We need 8,000 gears a year for the first reduction, 8:1, of a 2 t hand chain hoist. Two of them sit on opposite layshafts and mesh with one drive pinion between them.

- Pinion: 8 teeth, module 1.25, 20 degrees, profile shift 0.5, toothed over 11 mm, at 46 mm centres.
- Layshaft: your seat has eight teeth of module 2, shift 0.5, turned down to 18.5 mm across, with a 13 mm root.
- Along the shaft there are 10.4 mm between a bush flange and a step in the shaft's teeth. The load gear turns 1 mm beyond the step.
- The case wall is 43.5 mm from the layshaft's axis.

When assembled, a pinion tooth points at each gear. One layshaft then has a tooth toward the pinion, the other a gap. The same gear must fit both.

The limiter slips at 30 N m on the pinion, so each gear passes on up to 30 x 8 / 2 = 120 N m. It is greased once, for life.

A ratio of 8:1 from an eight-tooth pinion gives 64 teeth. Standard centres would be 45 mm; a profile shift of 0.35, with the pinion's 0.5, brings them to 46 mm. The gear is then 83.4 mm across and clears the case wall by 1.8 mm.

The bore takes the layshaft's own teeth, so no key is needed. Eight teeth share 120 N m at a radius of about 8.3 mm: 14.5 kN over 8 x 1.9 x 10 mm gives 95 MPa on the flanks. The bore stays clear of the shaft's tooth roots, so the flanks centre the gear.

Each tooth space in the bore lines up with a gap in the rim. Half a shaft pitch equals four gear pitches, so one gear suits both layshafts, in any of eight places and either way round.

The gear is a plain 10 mm disc, which leaves 0.4 mm of end play. It is forged in 16MnCr5, turned, broached, hobbed and case hardened for the small teeth.

The model, in CadQuery:

```python
"""Fast gear."""

import math
import cadquery as cq


def polar(r, degrees):
    return r * math.cos(math.radians(degrees)), r * math.sin(math.radians(degrees))


PRESSURE_ANGLE, BACKLASH, PINION_TEETH, PINION_SHIFT = 20, 0.08, 8, 0.5
FAST_MODULE = 1.25
FAST_TEETH = 64
FAST_SHIFT = 0.35
FAST_W = 10
SLOW_MODULE = 2
SPLINE_D = 18.5


def flank(module, teeth, shift, tip_d, play=-BACKLASH):
    """Points (radius, degrees from the tooth's middle) up one involute flank, from the root to the tip."""
    def involute(angle):
        return math.tan(angle) - angle

    alpha, pitch = math.radians(PRESSURE_ANGLE), module * teeth / 2
    base, root = pitch * math.cos(alpha), pitch + (shift - 1.25) * module
    half = (module * (math.pi / 2 + 2 * shift * math.tan(alpha)) + play) / (2 * pitch) + involute(alpha)
    start = max(base, root)
    radii = [root] * (root < base) + [start + (tip_d / 2 - start) * (step / 5) ** 1.5 for step in range(6)]
    return [(r, math.degrees(half - involute(math.acos(min(base / r, 1))))) for r in radii]


def tooth_gaps(module, teeth, shift, tip_d):
    """What the hob takes out; a tooth stands on +x."""
    points, step = flank(module, teeth, shift, tip_d + 0.1), 360 / teeth
    lower = [polar(r, angle) for r, angle in points]
    upper = [polar(r, step - angle) for r, angle in points]
    gap = (
        cq.Workplane("XY")
        .moveTo(*lower[0])
        .spline(lower[1:], includeCurrent=True)
        .lineTo(*polar(tip_d / 2 + 2 * module, step / 2))
        .lineTo(*upper[-1])
        .spline(upper[-2::-1], includeCurrent=True)
        .threePointArc(polar(points[0][0], step / 2), lower[0])
        .close()
        .extrude(FAST_W)
        .val()
    )
    return cq.Workplane("XY").newObject(
        [gap.moved(cq.Location((0, 0, 0), (0, 0, 1), tooth * step)) for tooth in range(teeth)]
    )


def gear_tip(module, teeth, shift):
    return module * (teeth + 2 + 2 * shift)


FAST_GEAR = (FAST_MODULE, FAST_TEETH, FAST_SHIFT)


def spline_outline():
    """The fast gear's bore: the layshaft's teeth with a little play, timed to a gap of the gear."""
    points = flank(SLOW_MODULE, PINION_TEETH, PINION_SHIFT, SPLINE_D + 0.3, play=0.06)
    points = [(points[0][0] + 0.8, points[0][1]), *points[2:]]
    tooth = [(r, -angle) for r, angle in points] + points[::-1]
    return [polar(r, angle + 360 * count / PINION_TEETH - 180 / FAST_TEETH) for count in range(PINION_TEETH) for r, angle in tooth]


def fast_gear_blank():
    return cq.Workplane("XY").circle(gear_tip(*FAST_GEAR) / 2).extrude(FAST_W).edges("%CIRCLE").chamfer(0.4)


bore = cq.Workplane("XY").polyline(spline_outline()).close().extrude(FAST_W)

result = fast_gear_blank().cut(tooth_gaps(*FAST_GEAR, gear_tip(*FAST_GEAR))).cut(bore)
```
